This housing carries a tracked vehicle's sprocket shaft in the hull side; 100 are needed a year. Along the shaft, in mm from the vehicle's middle, a gearbox face is at 212, with a 70 mm recess 2.5 mm deep and four M10 threads on an 80 mm square; the gearbox is 110 mm square. The hull's inner face is at 221, with a 0.5 mm gasket on it. An outer beam has a 76.3 mm bore from 226 to 234. Two 30 × 62 × 16 bearings lie at 215 to 231 and 251 to 267, with a spacer between their outer rings and a standard 62 mm bore ring behind them, and a 62 mm seal ends at 279.5. The sprocket's hub starts at 282. The sprocket presses with up to 4,650 N at 301. M10 screws from outside clamp everything to the gearbox; two M6 screws, 60 from the axis, must hold the housing while the gearbox is off. Mud surrounds it.

The bearings are only 36 mm apart, so their alignment matters most. One bore of 61.98 mm runs from the inner shoulder to the outer end and holds both bearings and the seal; it is turned in one chucking with the barrel. Aluminium 6061-T6 cuts quickly and is light; it is left uncoated.

The barrel, 75.96 mm in diameter, passes through the beam's bore with 0.34 mm of play and ends at 280.5, 1.5 mm before the hub. So it is the flange that holds it, and at the flange's outer face, at 220.5, the sprocket's moment is 4,650 N × 80.5 mm = 374 N m. Even if the barrel took all of it, its 7 mm wall would see only 16 MPa.

The flange fills the 8.5 mm between gearbox and gasket. Its 136 mm diameter leaves 5 mm of metal outside the M6 threads, which lie beyond the gearbox's edge. Four 11 mm holes pass the M10 screws.

A 2 mm spigot of 69.96 mm centres the gearbox. The 54 mm eye leaves a shoulder for the inner bearing, and a 65 mm groove takes the ring.

CAD program (OpenSCAD, mm):

```openscad
// Bearing housing. Goes in from inside the hull and is piloted in the beam. z runs outboard from the gearbox's face, 212 from the vehicle's middle.

$fn = 192;

CLEAR_M10 = 11;  // ISO 273 medium
LEAD_IN = 0.5;
HULL_HALF = 226;
SIDE_T = 2;
INSIDE_HALF = HULL_HALF - SIDE_T;
DRIVE_PLATE_T = 3;
SEAT_N7 = 0.02;
PILOT_PLAY = 0.04;
DRIVE_BEARING = [30, 62, 16];
DRIVE_BEARING_XS = [215, 251];  // a 6206 locates the shaft, an NU 206 next to the sprocket takes the track's pull
DRIVE_CLIP = [65, 2.15, 2];  // DIN 472: groove, its width, ring
COLLAR_X = DRIVE_BEARING_XS[1] + DRIVE_BEARING[2];
HOUSING_X = 212;
HOUSING_END = 280.5;
HOUSING_D = 76;
HOUSING_FLANGE = 136;
HOUSING_EYE = 54;
PILOT_D = 70;
PILOT_L = 2;
GASKET_T = 0.5;
HOUSING_BOLT = 40;
HOUSING_KEEP_R = 60;

HOUSING_SEAT = DRIVE_BEARING[1] - SEAT_N7;
HOUSING_FLANGE_T = INSIDE_HALF - DRIVE_PLATE_T - GASKET_T - HOUSING_X;

length = HOUSING_END - HOUSING_X;
eps = 0.01;

module profile() {
    eye_r = HOUSING_EYE / 2;
    seat_r = HOUSING_SEAT / 2;
    clip_r = DRIVE_CLIP[0] / 2;
    body_r = (HOUSING_D - PILOT_PLAY) / 2;
    pilot_r = (PILOT_D - PILOT_PLAY) / 2;
    seat_z = DRIVE_BEARING_XS[0] - HOUSING_X;
    clip_z = COLLAR_X - HOUSING_X;
    rim = 2 * LEAD_IN;

    polygon([
        // pilot and flange
        [eye_r, -PILOT_L],
        [pilot_r - LEAD_IN, -PILOT_L],
        [pilot_r, -PILOT_L + LEAD_IN],
        [pilot_r, 0],
        [HOUSING_FLANGE / 2, 0],
        [HOUSING_FLANGE / 2, HOUSING_FLANGE_T],
        // body
        [body_r, HOUSING_FLANGE_T],
        [body_r, length - rim],
        [body_r - rim, length],
        // bearing seat with the clip's groove
        [seat_r + rim, length],
        [seat_r, length - rim],
        [seat_r, clip_z + DRIVE_CLIP[1]],
        [clip_r, clip_z + DRIVE_CLIP[1]],
        [clip_r, clip_z],
        [seat_r, clip_z],
        [seat_r, seat_z],
        [eye_r, seat_z]
    ]);
}

module flange_hole(d) {
    translate([0, 0, -eps])
        cylinder(d = d, h = HOUSING_FLANGE_T + 2 * eps);
}

difference() {
    rotate_extrude() profile();

    for (x = [-1, 1], y = [-1, 1])
        translate([x * HOUSING_BOLT, y * HOUSING_BOLT, 0])
            flange_hole(CLEAR_M10);

    for (y = [-1, 1])  // tapped M6
        translate([0, y * HOUSING_KEEP_R, 0])
            flange_hole(6);
}
```
